A wind turbine's upper blade arms are driven through an upright steel tube, 31.75 mm outside with a 5 mm wall and closed at its top, and this part fixes the tube's lower end to the generator's turning housing. From the bolting face at z = 0, the housing offers a recess 50 mm wide and 3.3 mm deep, six M6 threads on an 84 mm circle for screws 30 mm long, and 8 mm hollow dowels standing 3 mm proud, the last 0.5 mm of it chamfered, round every second one. At 900 rpm the blades twist the tube with 360 N m, a storm adds about 310 N sideways at z = 219, and 3,000 are needed a year for use outdoors.

The twist decides most of it. Three dowels at 42 mm radius take 360 / 0.042 / 3 = 2.9 kN each, on 8 × 2.5 mm of steel below their chamfers: 143 MPa, which S355 bears. Their eyes are 8.1 mm wide and 3.5 mm deep, so the face seats before the dowels bottom.

The foot is turned from a sawn slug: a 104 × 10 mm flange with a 12 mm high hub. The hub tapers from 46 mm and leaves about 6 mm round the tube just below its rounded mouth, close to the tube's own wall, so both sides of the weld heat alike. A 4 mm fillet there sees about 80 MPa in shear. The socket is 32.05 mm wide and 18 mm deep, which holds the tube upright for welding.

Below the face, a 49.94 mm pilot stands 3 mm proud and centres the column, 0.3 mm short of the recess's floor. A 20 mm hole through the middle vents the tube.

CAD program (build123d, mm):

```python
"""Column foot."""

import math
from build123d import *

UP = (Align.CENTER, Align.CENTER, Align.MIN)
M4, M6, M8, M16 = 4, 6, 8, 16
THREADS = {M4: (0.7, 3.3, 4.5), M6: (1, 5, 6.6), M8: (1.25, 6.8, 9), M16: (1.5, 14.5, 16.5)}
EDGE = 0.5  # chamfer on turned edges
WELD_PLAY = 0.3
HUB_CIRCLE = 84
HUB_SCREWS = 6
DOWEL_D = 8
DOWEL_L = 9
DOWEL_DEPTH = 6
DOWEL_EYE_D = DOWEL_D + 0.1
DOWEL_GAP = 0.5
SPIGOT_PLAY = 0.06
PILOT_D, PILOT_H, PILOT_GAP = 50, 3.3, 0.3  # centres the column, whose bare foot is bedded in jointing compound
TUBE_D = 31.75
FOOT_D, FOOT_T, FOOT_HUB_D, FOOT_HUB_H = 104, 10, 46, 12
HUB_DRAFT, HUB_ROOT_R = 5, 1.5
SOCKET_D, SOCKET_FLOOR, VENT_D = TUBE_D + WELD_PLAY, 4, 20
BLADES = 3


def lean(height, angle):
    return height * math.tan(math.radians(angle))


def turned(profile):
    """A body of revolution about Z from its corners: (r, z), or (r, z, radius) where it is rounded."""
    with BuildPart(mode=Mode.PRIVATE) as body:
        with BuildSketch(Plane.XZ) as half:
            with BuildLine():
                Polyline(*(corner[:2] for corner in profile), close=True)
            make_face()
            for r, z, radius in (corner for corner in profile if len(corner) == 3):
                fillet(half.vertices().sort_by_distance((r, z, 0))[0], radius)
        revolve(axis=Axis.Z)
    return body.part


def flange_back(d, t, hub_d, hub_h):
    """From the socket's mouth over the hub to the rim."""
    top = t + hub_h
    return [(SOCKET_D / 2 + EDGE, top), (hub_d / 2 - lean(hub_h, HUB_DRAFT), top, hub_h / 4), (hub_d / 2, t, HUB_ROOT_R), (d / 2 - EDGE, t), (d / 2, t - EDGE)]


def flange_socket(top):
    return [(SOCKET_D / 2, SOCKET_FLOOR), (SOCKET_D / 2, top - EDGE)]


def foot_face():
    """From the rim over the pilot to the vent."""
    pilot, low = (PILOT_D - SPIGOT_PLAY) / 2, PILOT_GAP - PILOT_H
    return [(FOOT_D / 2, EDGE), (FOOT_D / 2 - EDGE, 0), (pilot, 0), (pilot, low + EDGE), (pilot - EDGE, low), (VENT_D / 2, low)]


with BuildPart() as foot:
    add(turned([*flange_back(FOOT_D, FOOT_T, FOOT_HUB_D, FOOT_HUB_H), *foot_face(), (VENT_D / 2, SOCKET_FLOOR), *flange_socket(FOOT_T + FOOT_HUB_H)]))
    with PolarLocations(HUB_CIRCLE / 2, HUB_SCREWS):
        Hole(THREADS[M6][2] / 2)
    with PolarLocations(HUB_CIRCLE / 2, BLADES):
        Cylinder(DOWEL_EYE_D / 2, DOWEL_L - DOWEL_DEPTH + DOWEL_GAP, align=UP, mode=Mode.SUBTRACT)

result = foot.part
```
